In the panelled back of a hall tree, the band above the coat hooks is filled by two thin sheets side by side. This upright divides them.

- It stands between two horizontal rails, 177 mm apart.
- Datum: its own vertical centre line. Each rail has two 6 mm dowels, 24 mm either side of that line and 8 mm from the rear face, standing 12 mm out.
- The sheets are 5 mm thick. They also run in slots in the two rails, 5.6 mm wide and starting 4 mm from the rear face, and this part has to hold them in line with those. They need 7.5 mm of lap and freedom to move, and will be cut to suit this part's width.
- When children pull on the coats, up to 100 N passes through it from the lower rail to the upper one, towards the room.
- Its front shows and is white like the rest.
- 6,000 a year; the buyer assembles it without glue.

With no glue, the sheets have to be trapped, so a slot 5.6 mm wide and 8 mm deep runs along each long edge. A sheet with 7.5 mm of lap then keeps 0.5 mm to move.

The upright is 90 mm wide. A dowel hole's outer side lies 27 mm from the centre line, and the slot's floor 37 mm, so 10 mm of solid board stays between them.

It is 16 mm MDF, 177 mm long, sized, slotted with a disc cutter, end-bored and painted. The slots leave 4 mm of board behind the sheet and 6.4 mm in front. The four end holes are 12.5 mm deep, so the dowels don't bottom before the joint closes. The 100 N pull puts 50 N on each dowel at an end, or 50/(6 × 12) = 0.7 MPa. The front edges are eased to 1.5 mm.

The part in FreeCAD (millimetres):

```python
"""Short centre stile, lying on its rear face: its vertical centre line runs along Y, and its front faces +Z."""

import FreeCAD as App
import Part
from FreeCAD import Vector

T = 16                              # painted MDF
EASE = 1.5                          # radius on the edges that show
HEIGHT = 1797
SLOT_W, SLOT_DEEP, SLOT_LIP = 5.6, 8, 4     # in the back frame
TOP_Z = HEIGHT - T
CENTRE_W = 90
TOP_RAIL, HOOK_RAIL, HOOK_RAIL_Z = 81, 90, 1478
SHORT_FIELD = HOOK_RAIL_Z + HOOK_RAIL / 2, TOP_Z - TOP_RAIL
DOWEL_D = 6
DOWEL_IN = 12
SHALLOW = DOWEL_IN + 0.5
CENTRE_DOWEL_XS = (-24, 24)

field = SHORT_FIELD
length = field[1] - field[0]

# Slots for the beadboard, right along both long edges
slots = [
    Part.makeBox(2 * SLOT_DEEP, length, SLOT_W, Vector(x - SLOT_DEEP, -length / 2, SLOT_LIP))
    for x in (-CENTRE_W / 2, CENTRE_W / 2)
]

# Dowel holes in one end, mirrored to the other
dowels = [
    Part.makeCylinder(DOWEL_D / 2, SHALLOW, Vector(x, length / 2, T / 2), Vector(0, -1, 0))
    for x in CENTRE_DOWEL_XS
]
dowels += [d.mirror(Vector(0, 0, 0), Vector(0, 1, 0)) for d in dowels]

# A rectangular board with eased edges on the show face
stile = Part.makeBox(CENTRE_W, length, T, Vector(-CENTRE_W / 2, -length / 2, 0))
show_edges = [e for e in stile.Edges if all(v.Z > T - 0.01 for v in e.Vertexes)]
stile = stile.makeFillet(EASE, show_edges)
stile = stile.cut(slots + dowels)

result = stile
Part.show(result)
```
